This gear turns the drive of a solar toy through a right angle and passes it on to a spur gear. It runs on a fixed 1.5 mm steel pin, between a boss face (height 0) and the next gear at height 9.4 mm. The motor's pinion has nine teeth of module 0.4, 0.6 mm thick, with tip radius 2.22 and root radius 1.2 mm; its axis crosses the pin at height 6.8, and its teeth lie 3.3 to 6.2 mm from the pin. The driven gear has 25 teeth of module 0.5, fills heights 7.2 to 8.4, and turns 8.5 mm away. Ratios are 28:9 and 25:9. A wall stands 6.4 mm from the pin. Expect 4,200 rpm on very little power, and at most 0.06 N on the spur teeth, with the motor stalled. We need 100,000 a year.

Friction matters more than strength at this speed and load, so I choose acetal on the steel pin, with a 1.7 mm bore and only light oil. The bore runs the full 9.25 mm, which limits rocking and leaves 0.15 mm to the next gear.

The 28 crown teeth stand on a disc of 6.05 mm radius, inside the wall at 6.4. They are 1.05 mm high and taper from 0.8 to 0.2 mm. Their tips clear the pinion's roots by 0.35 mm, and the pinion's tips clear the disc by 0.38, so small errors in height do not jam the mesh.

The nine-tooth spur pinion grows from the same disc. Its tip radius of 2.9 mm lets it pass the end of the motor's pinion with 0.4 mm to spare.

It is one injection moulding. Crown, spur teeth and bore all come from one mould half, and the gate is on the disc's back, where nothing runs.

The model, in build123d:

```python
"""Crown gear."""

import math
from build123d import *

RUN = 0.2  # play of moulded pivots
FLOAT = 0.15  # end float at each face
DRAFT = 1
MODULE = 0.5
PINION_TEETH = 9
PINION_FORM = (0.88, 0.65, 0.65, 0)
PIN_D = 1.5
GEAR_HUB_D = 3.4
THIRD_FROM = 0.4
CROWN_MODULE = 0.4
MOTOR_TEETH = 9
CROWN_TEETH = 28
CROWN_FROM, CROWN_DISC_T, CROWN_R, CROWN_TOOTH_SPAN = -9, 1, 6.05, (5.25, 6)
CROWN_ADDENDUM, CROWN_TOOTH_H, CROWN_TOOTH_ROOT, CROWN_TOOTH_TIP = 0.25, 1.05, 0.8, 0.2
MOTOR_Y = 2.2


def tan(angle):
    return math.tan(math.radians(angle))


def polar(start, length, angle):
    return (start[0] + length * math.cos(math.radians(angle)), start[1] + length * math.sin(math.radians(angle)))


GEAR_BORE = PIN_D + RUN
CROWN_FLOOR = -MOTOR_Y - CROWN_MODULE * MOTOR_TEETH / 2 + CROWN_ADDENDUM - CROWN_TOOTH_H - CROWN_FROM
LOW = (Align.CENTER, Align.CENTER, Align.MIN)


def level(z):
    return Plane.XY.offset(z)


def gear_outline(module, teeth, thick, tip_r, root_r, turn=0, flare=0):
    """Teeth of 20 degrees, the first on +X; each flank is an arc through three points of its involute, and runs straight below the base circle."""
    pitch_r = module * teeth / 2
    base_r = pitch_r * math.cos(math.radians(20))
    start_r = max(base_r, root_r)

    def involute(r):
        pressure = math.acos(min(base_r / r, 1))
        return math.tan(pressure) - pressure

    def flank(r, tooth, side):
        half = math.degrees(thick / 2 / pitch_r + involute(pitch_r) - involute(r) + max(start_r - r, 0) * tan(flare) / r)
        return polar((0, 0), r, turn + 360 * tooth / teeth + side * half)

    radii = (start_r, (start_r + tip_r) / 2, tip_r)
    with BuildSketch() as outline:
        with BuildLine():
            for tooth in range(teeth):
                for side in (-1, 1):
                    ThreePointArc(*(flank(r, tooth, side) for r in radii))
                    if root_r < start_r:
                        Line(flank(root_r, tooth, side), flank(start_r, tooth, side))
                Line(flank(tip_r, tooth, -1), flank(tip_r, tooth, 1))
                Line(flank(root_r, tooth, 1), flank(root_r, tooth + 1, -1))
        make_face()
    return outline.sketch


def inner_teeth(teeth, form, module=MODULE):
    thick, addendum, dedendum, flare = form
    r = module * teeth / 2
    return gear_outline(module, teeth, thick, r + addendum, r - dedendum, flare=flare)


back = CROWN_FLOOR - CROWN_DISC_T
with BuildPart() as gear:
    Cone(GEAR_HUB_D / 2, GEAR_HUB_D / 2 + back * tan(DRAFT), back, align=LOW)
    with Locations((0, 0, back)):
        Cylinder(CROWN_R, CROWN_DISC_T, align=LOW)
    with BuildPart(mode=Mode.PRIVATE) as tooth:
        with BuildSketch(Plane.YZ.offset(CROWN_TOOTH_SPAN[0])):
            with Locations((0, CROWN_FLOOR)):
                Polygon((-CROWN_TOOTH_ROOT / 2, 0), (CROWN_TOOTH_ROOT / 2, 0), (CROWN_TOOTH_TIP / 2, CROWN_TOOTH_H), (-CROWN_TOOTH_TIP / 2, CROWN_TOOTH_H), align=None)
        extrude(amount=CROWN_TOOTH_SPAN[1] - CROWN_TOOTH_SPAN[0])
    with PolarLocations(0, CROWN_TEETH):
        add(tooth.part)
    extrude(level(CROWN_FLOOR) * inner_teeth(PINION_TEETH, PINION_FORM), THIRD_FROM - FLOAT - CROWN_FROM - CROWN_FLOOR, dir=(0, 0, 1))
    Hole(GEAR_BORE / 2)

result = gear.part
```
